- Job: the far-side frame plate of a folding knife. It also locks the open blade by springing behind its tang, and carries the ball that holds it shut.
- Datum: pivot axis; x to the nose, y to the finger side, z toward the blade.
- Flat steel scale behind, edges flush (x,y,radius): (-79.8,1.1,1.3) (-73.2,-9.9,1.3) (-53.8,-15.5,200) (-32.5,-17.7,3) (-19.3,-14.7,150) (5.2,-12.4,1.5) (11,-3,1.5) (5.5,7.8,18) (1.2,11.5,3) (-4.8,12.5,1.3) (-6.8,7,6.5) (-15.8,0.5,11.5) (-24.9,5,3) (-49.1,1.7,110) (-68.7,5.3,5) (-76.5,3.3,12). The thumb reaches the lock in the recess near x=-16.
- Pivot barrel Ø4.97, flat 2.1 from the axis toward +y; must not spin.
- Standoff spigots Ø3.15 at (-32.5,-13.6), (-70.3,-6.8).
- Stop pin Ø2.5 at (1.74,-10.09), held here.
- Ball Ø1.5 at (-7.8,2), 0.5 proud.
- Washer 0.7, then tang 2.6 thick. Its lock face, on the -x side, leans 6° in plan, lies 5.34 from the axis at the washer side and slants 7° outward.
- Lock load 1,230 N; release at most 25 N.
- 50,000 a year.

The plate must be frame and spring at once, so it is hard 301 strip, 1.2 mm thick, stamped flat. A slot frees a 49 mm bar. The bar is then set in a fixture, in one arc over its rear 24 mm, so that its free tip stands 3.5 mm up: washer, tang and 0.2 mm more. Pressed flat, it strains 0.6 × 0.0946 / 24 = 0.24%, about 450 MPa.

The bar narrows to about 4 mm and widens to its root, so it bends evenly. Its end is ground to lie flat on the slanted lock face and leans 6°, which sends the 1,230 N through the waist to the root. The arc is hollow toward the blade, so load lays the bar on the scale instead of buckling it.

Six notches stand about 1.5 mm out of the recess for the thumb. The pivot hole has a flat at 2.15 mm. The pin hole is 2.48 mm for a press fit. The ball presses into a 1.45 mm seat, down to a 1 mm hole whose rim sets its height.

The model, in CadQuery:

```python
"""Lock liner."""

import cadquery as cq
from math import cos, degrees, radians, sin, sqrt, tan

LINER_T = 1.2
WASHER_T = 0.7
BACK = [(-79.8, 1.1, 1.3), (-73.2, -9.9, 1.3), (-53.8, -15.5, 200), (-32.5, -17.7, 3), (-19.3, -14.7, 150), (5.2, -12.4, 1.5)]
NOSE = [(11, -3, 1.5), (5.5, 7.8, 18), (1.2, 11.5, 3)]
BELLY = [(-24.9, 5, 3), (-49.1, 1.7, 110), (-68.7, 5.3, 5), (-76.5, 3.3, 12)]
SCREWS = [(-32.5, -13.6), (-70.3, -6.8)]
PIVOT_D = 5
KEY_FLAT = 2.15
SPIGOT_HOLE_D = 3.2
OPEN = -85
SHOULDER = (12.6, 2.1)
TANG_R = 8.8  # to the lock face's outer corner, which passes inside the stop pin
STOP_D = 2.5
STOP_REACH = 10.2
STOP_PRESS_D = 2.48
LOCK_X, LOCK_Y, LOCK_W = -5.8, 4.8, 2.4  # the inner corner and the width of the bar's end
LOCK_RELIEF = 0.6  # below that corner the bar falls back, and bears only far out on the tang
LOCK_LEAN = 6  # degrees in the flat: aims a closing load through the bar's waist at its root
LOCK_ANGLE = 7  # the lock face's slant across the tang
LOCK_DEPTH = 0.8  # the bar's way across the tang; it goes 0.4 further as it takes up the pivot's play
BAR_L, BAR_Y, BAR_TOP, SLOT_W, SLOT_END_R = 49, -4.5, 8, 1.5, 1.2
BAR_ROOT_Y, BAR_WAIST = -3.3, [(-38, -0.1, 25), (-22, BAR_Y, 10)]  # the bar widens toward its root, and so bends evenly
BAR_CURVE = 24  # the set is one arc of this length from the root, not a kink
PAD_CENTRE, PAD_TEETH, PAD_STEP = (-19.7, 21.6), 6, 7.8  # the bar's thumb notches lie on an arc
PAD_CREST, PAD_ROOT = (17.6, 0.75), (19, 0.6)  # corner's distance from that centre, radius
BALL_AT, BALL_D, BALL_SEAT_D, BALL_PROUD = (-7.8, 2), 1.5, 1.45, 0.5
BALL_STEP_D = 1  # the ball is pressed down onto the rim of this hole, which sets its height


def turned(corner, angle, about=(0, 0)):
    """A corner turned about the origin, then moved to a centre."""
    x, y, *radius = corner
    c, s = cos(radians(angle)), sin(radians(angle))
    return (about[0] + x * c - y * s, about[1] + x * s + y * c, *radius)


STOP_AT = turned((STOP_REACH, SHOULDER[1] - STOP_D / 2), OPEN)
BAR_ROOT_X = LOCK_X - BAR_L
BAR_TURN_X = BAR_ROOT_X + BAR_CURVE / 2
BAR_ARM, BALL_ARM = LOCK_X - BAR_TURN_X, BALL_AT[0] - BAR_TURN_X
BAR_SITS = degrees((WASHER_T - BALL_PROUD) / BALL_ARM)
BAR_LOCKED = degrees((WASHER_T + LOCK_DEPTH) / BAR_ARM) - BAR_SITS
BAR_SITS_R = BAR_CURVE / radians(BAR_SITS)
BALL_FACE_Z = LINER_T + WASHER_T - BALL_PROUD
BALL_SEAT_DEPTH = BALL_D / 2 - BALL_PROUD + sqrt(BALL_D**2 - BALL_STEP_D**2) / 2 - (BALL_SEAT_D - BALL_STEP_D) / 2 / tan(radians(59))
BAR_END_R = -turned((LOCK_X, LOCK_Y), -LOCK_LEAN)[0]
BAR_SLANT = LOCK_ANGLE - BAR_LOCKED
SLOT_X, SLOT_Y, SLOT_END_X = LOCK_X + SLOT_W, BAR_Y - SLOT_W, BAR_ROOT_X - SLOT_W
SLOT = [(SLOT_X, 12.3, 1), (SLOT_X, SLOT_Y, 3), (SLOT_END_X, SLOT_Y, SLOT_END_R), (SLOT_END_X, BAR_ROOT_Y, SLOT_END_R), *BAR_WAIST,
        (LOCK_X - LOCK_RELIEF, BAR_Y, 3), (LOCK_X, LOCK_Y, 0.6), turned((0, LOCK_W, 0.6), LOCK_LEAN, (LOCK_X, LOCK_Y))]
PAD = [turned((0, -reach, r), (k - 1) * PAD_STEP / 2, PAD_CENTRE) for k, (reach, r) in enumerate([PAD_ROOT, PAD_CREST] * PAD_TEETH)][::-1]
LOCK_LINER = BACK + NOSE + SLOT + PAD + BELLY
BAR_ZONE = [(BAR_ROOT_X, BAR_Y - 0.1), (LOCK_X + 0.1, BAR_Y - 0.1), (LOCK_X + 0.1, BAR_TOP), (BAR_ROOT_X, BAR_TOP)]


def outline(corners):
    """The closed wire through a list of corners, each rounded to its radius."""
    path = cq.Workplane("XY")
    for i, (x, y, r) in enumerate(corners):
        corner = cq.Vector(x, y)
        back = (cq.Vector(*corners[i - 1][:2]) - corner).normalized()
        ahead = (cq.Vector(*corners[(i + 1) % len(corners)][:2]) - corner).normalized()
        half = back.getAngle(ahead) / 2
        start = corner + back * (r / tan(half))
        middle = corner + (back + ahead).normalized() * (r / sin(half) - r)
        end = corner + ahead * (r / tan(half))
        path = path.lineTo(start.x, start.y) if i else path.moveTo(start.x, start.y)
        path = path.threePointArc((middle.x, middle.y), (end.x, end.y))
    return path.close()


def drilled(d, depth):
    """A blind hole down from z = 0, with the point of a 118 degree drill."""
    section = [(0, 0), (d / 2, 0), (d / 2, -depth), (0, -depth - d / 2 / tan(radians(59)))]
    return cq.Workplane("XZ").polyline(section).close().revolve(360, (0, 0, 0), (0, 1, 0))


def keyed(d, flat):
    """A round with one flat. It faces the guard, since stop pin and lock bar load the pivot along the handle."""
    half = sqrt((d / 2) ** 2 - flat**2)
    return cq.Workplane("XY").moveTo(-half, flat).threePointArc((0, -d / 2), (half, flat)).close()


bar_zone = cq.Workplane("XY").polyline(BAR_ZONE).close().extrude(2 * LINER_T)

# curved toward the blade, and drawn as the ball holds it while riding on the tang: 0.2 mm up, where the free tip stands 3.5 mm up
set_centre = (BAR_ROOT_X, BAR_SITS_R)
inner_r = BAR_SITS_R - LINER_T
bar_set = (
    cq.Workplane("XZ")
    .moveTo(BAR_ROOT_X, 0)
    .threePointArc(turned((0, -BAR_SITS_R), BAR_SITS / 2, set_centre), turned((0, -BAR_SITS_R), BAR_SITS, set_centre))
    .lineTo(*turned((BAR_ARM, -BAR_SITS_R), BAR_SITS, set_centre))
    .lineTo(*turned((BAR_ARM, -inner_r), BAR_SITS, set_centre))
    .lineTo(*turned((0, -inner_r), BAR_SITS, set_centre))
    .threePointArc(turned((0, -inner_r), BAR_SITS / 2, set_centre), (BAR_ROOT_X, LINER_T))
    .close()
    .extrude(BAR_TOP, both=True)
)

# the end's slant
bar_end = (
    cq.Workplane("XZ")
    .rect(1, 2 * LINER_T, centered=False)
    .extrude(TANG_R + 1, both=True)
    .rotate((0, 0, 0), (0, -1, 0), BAR_SLANT)
    .translate((-BAR_END_R, 0, 0))
    .rotate((0, 0, 0), (0, 0, 1), LOCK_LEAN)
)

bar = outline(LOCK_LINER).extrude(2 * LINER_T).intersect(bar_zone).intersect(bar_set).cut(bar_end)

liner = (
    outline(LOCK_LINER)
    .extrude(LINER_T)
    .cut(bar_zone)
    .cut(keyed(PIVOT_D, KEY_FLAT).extrude(LINER_T))
    .union(bar)
    .cut(cq.Workplane("XY").pushPoints(SCREWS).circle(SPIGOT_HOLE_D / 2).extrude(2 * LINER_T))
    .cut(cq.Workplane("XY").pushPoints([STOP_AT]).circle(STOP_PRESS_D / 2).extrude(2 * LINER_T))
    .cut(cq.Workplane("XY").pushPoints([BALL_AT]).circle(BALL_STEP_D / 2).extrude(2 * LINER_T))
    .cut(drilled(BALL_SEAT_D, BALL_SEAT_DEPTH + 1).translate((*BALL_AT, BALL_FACE_Z + 1)))
)

result = liner
```
